- What it does: closes the front of a hob spindle's housing, holds the front bearings in and keeps dust out.
- Datum: the housing's front face, 140 mm across, outward positive.
- Bearing: outer ring 110 mm, its face at -4 mm, in a 110 mm bore.
- Spindle nose: 84 mm across, up to 4,500 rpm, ends at +31 mm.
- Threads: six M6 on 124 mm.
- Seal air leaves the housing's face by a 4 mm hole at 62 mm radius, midway between two threads.
- Thrust: up to 17 kN outward through the bearing when the tool is released.
- Surroundings: dry steel dust and flying chips.
- Production: 60 a year.

At 4,500 rpm the 84 mm nose runs at π × 0.084 × 75 = 20 m/s, too fast for a common nitrile lip. So the cap seals without contact: its bore is 84.6 mm, a gap of 0.3 mm all round, and air blows out through it. Two grooves, 2 mm wide and deep, break up the gap.

The air has to get there from the housing. A slot 6 mm wide and 2 mm deep in the rear face leads it inward, through the spigot, into a 100 mm chamber behind the gap.

The spigot is 109.9 mm across and is made 4.6 mm long, 0.6 mm more than the depth of the bearing's outer ring. 4 mm of spigot in 4 mm of depth would leave nothing to press with, and bearings a few tenths narrow would lie loose. At fitting the spigot's end is ground to the measured depth plus 0.02 mm, so that the screws clamp the ring. Six M6 screws share 17 kN, 2.8 kN each. The flange is 16 mm thick: 7 mm hides the heads and 9 mm carries them.

C45 tube is turned, then the holes and slot are milled.

CAD program (build123d, mm):

```python
"""Nose cap. Seal air blows out through the gap round the spindle's nose.

The spindle's axis is y. The housing's front face, the brief's datum, lies at y = 156, and outward is -y.
"""

import math
from functools import cache
from build123d import *

RIGHT = (1, 0, 0)
FRONT = (0, -1, 0)
REAR = (0, 1, 0)
UP = (0, 0, 1)
BOTH = (-1, 1)
CUT = Mode.SUBTRACT
CENTRE_DISTANCE, HOB_Z, SWIVEL = 85, 1160, 20
HEAD = Pos(-CENTRE_DISTANCE, 0, HOB_Z) * Rot(SWIVEL, 0, 0)  # x toward the table, y along the hob


def at(point, way=UP, x=None):
    """A place whose z runs along way."""
    return Plane(point, x or (REAR if way[0] in BOTH else RIGHT), way).location


def mid(pair):
    return (pair[0] + pair[1]) / 2


def ring(circle, count, start=0):
    return [(circle / 2 * math.cos(a), circle / 2 * math.sin(a)) for a in (math.radians(start + 360 * k / count) for k in range(count))]


def bores(holes):
    """Several holes at once, each (place, diameter, length) along the z of its place."""
    add([Solid.make_cylinder(d / 2, length, Plane(place)) for place, d, length in holes], mode=CUT)


def turned(profile, place=Location(), mode=Mode.ADD):
    """An outline of (radius, z), revolved about the z of place."""
    with BuildSketch(Plane(place * Plane.XZ.location), mode=Mode.PRIVATE) as half:
        Polygon(*profile, align=None)
    revolve(half.sketch, Axis(place), mode=mode)


def steps(start, *lengths):
    """The outline of a stepped shaft or bore from z = start: (diameter, z of its end), ..."""
    ends = [start, *(z for d, z in lengths)]
    return [(0, start), *((d / 2, z) for (d, _), pair in zip(lengths, zip(ends, ends[1:])) for z in pair), (0, ends[-1])]


def hollow(outside, inside):
    """The outline of a sleeve, from those of a shaft and of its bore."""
    return outside[1:-1] + inside[-2:0:-1]


def eased(outline, size=0.5):
    """An outline with a chamfer on each square outside corner; steps of 2 and less stay sharp."""
    p, new = [Vector(q) for q in outline], []
    hand = sum(a.cross(b).Z for a, b in zip(p, p[1:] + p[:1]))
    for a, b, c in zip(p[-1:] + p, p, p[1:] + p[:1]):
        come, go = (b - a).normalized(), (c - b).normalized()
        square = b.X > 0 and come.cross(go).Z * math.copysign(1, hand) > 0.999 and min((b - a).length, (c - b).length) > max(2.05, 2 * size)
        new += [b - come * size, b + go * size] if square else [b]
    return [(q.X, q.Y) for q in new]


PITCH = {4: 0.7, 5: 0.8, 6: 1, 8: 1.25, 10: 1.5, 12: 1.75, 16: 2}
CLEARANCE = {4: 4.5, 5: 5.5, 6: 6.6, 8: 9, 10: 11, 12: 13.5, 16: 17.5}
COUNTERBORE = {4: 8, 5: 10, 6: 11, 8: 15, 10: 18, 12: 20, 16: 26}
CAP_HEAD = {4: (7, 3), 5: (8.5, 4), 6: (10, 5), 8: (13, 6), 10: (16, 8), 12: (18, 10), 16: (24, 14)}  # ISO 4762: diameter, key
BUTTON_HEAD = {4: (7.6, 2.5), 5: (9.5, 3), 6: (10.5, 4), 8: (14, 5)}  # ISO 7380


@cache
def make_screw(d, length, button):
    head, key = (BUTTON_HEAD if button else CAP_HEAD)[d]
    high = 0.55 * d if button else d
    crown = [(head / 2, 0.08 * d), (0.43 * head, 0.3 * d), (0.22 * head, high)] if button else [(head / 2, 0.9 * d), (head / 2 - 0.1 * d, d)]
    with BuildPart() as screw:
        turned([(0, -length), (0.4 * d, -length), (d / 2, 0.1 * d - length), (d / 2, 0), (head / 2, 0), *crown, (0, high)])
        with BuildSketch(Plane.XY.offset(high)):
            RegularPolygon(key / 2, 6, major_radius=False)
        extrude(amount=-0.55 * high, mode=CUT)
    return screw.part


class Screws:
    def __init__(self, d, length, grip, seats, sink=0, button=False, frame=Location()):
        self.d, self.length, self.button, self.frame = d, length, button, frame
        self.grip = grip  # from under the head to the tapped piece
        self.seats = seats  # under the heads, z pointing out
        self.sink = sink  # depth of the counterbore

    def name(self):
        return f"{'ISO7380' if self.button else 'ISO4762'} M{self.d}x{self.length}"

    def piece(self):
        return f"{'Button' if self.button else 'Cap'} screw M{self.d}x{self.length}"

    def tapped(self):
        """The depth of its holes in the tapped piece."""
        return self.length - self.grip + 3 * PITCH[self.d]

    def placed(self, place):
        return Screws(self.d, self.length, self.grip, [place * seat for seat in self.seats], self.sink, self.button, self.frame)

    def copies(self):
        return [self.frame * seat * make_screw(self.d, self.length, self.button) for seat in self.seats]


def circle_seats(place, circle, count, z=0, start=45):
    return [place * Pos(x, y, z) for x, y in ring(circle, count, start)]


def clear(*patterns):
    bores([(seat * Pos(0, 0, -p.grip), CLEARANCE[p.d], p.grip) for p in patterns for seat in p.seats] + [(seat, COUNTERBORE[p.d], p.sink) for p in patterns if p.sink for seat in p.seats])


@cache
def make_sleeve(inside, outside, start, end):
    """A plain ring; here it cuts the grooves in the bore."""
    with BuildPart() as sleeve:
        turned([(inside / 2, start), (outside / 2, start), (outside / 2, end), (inside / 2, end)])
    return sleeve.part


HOB_LINE = at((0, 0, 0), REAR)  # z along the hob
NOSE_CAP = (140, 156)
NOSE_HOUSING = (140, 235)
FRONT_BEARING = (70, 110, 20, 20)
FRONT_BEARINGS_AT = (160, 180)
SPIGOT_END = FRONT_BEARINGS_AT[0] + 0.6  # as made; ground at fitting to the measured depth of the bearing plus 0.02
NOSE_AIR, AIR_SLOT = 62, 6  # radius of the nose cap's screws and of its seal air hole; width of the slot that leads on from there
SPINDLE_NOSE = 84
NOSE_CAP_SCREWS = Screws(6, 20, 9, circle_seats(HOB_LINE * Rot(180, 0, 0), 2 * NOSE_AIR, 6, -NOSE_CAP[1] + 9, 0), 7, frame=HEAD)


def air_slot(place, radii, deep):
    """Leads the seal air inward under a cap; the x of place points outward, its z into the cap."""
    with BuildSketch(Plane(place).offset(deep), mode=Mode.PRIVATE) as slot:
        with Locations((mid(radii), 0)):
            SlotCenterToCenter(radii[1] - radii[0], AIR_SLOT)
    extrude(slot.sketch, -20, mode=CUT)


gap = SPINDLE_NOSE + 0.6
with BuildPart() as cap:
    turned(eased(hollow(steps(NOSE_CAP[0], (NOSE_HOUSING[0], NOSE_CAP[1]), (FRONT_BEARING[1] - 0.1, SPIGOT_END)), steps(NOSE_CAP[0], (gap, NOSE_CAP[1] - 3), (100, SPIGOT_END)))), HOB_LINE)
    for y in (3, 8):
        add(HOB_LINE * make_sleeve(gap - 1, gap + 4, NOSE_CAP[0] + y, NOSE_CAP[0] + y + 2), mode=CUT)
    air_slot(at((0, NOSE_CAP[1], 0), FRONT, UP), (46, NOSE_AIR), 2)
    clear(NOSE_CAP_SCREWS)

result = cap.part
```
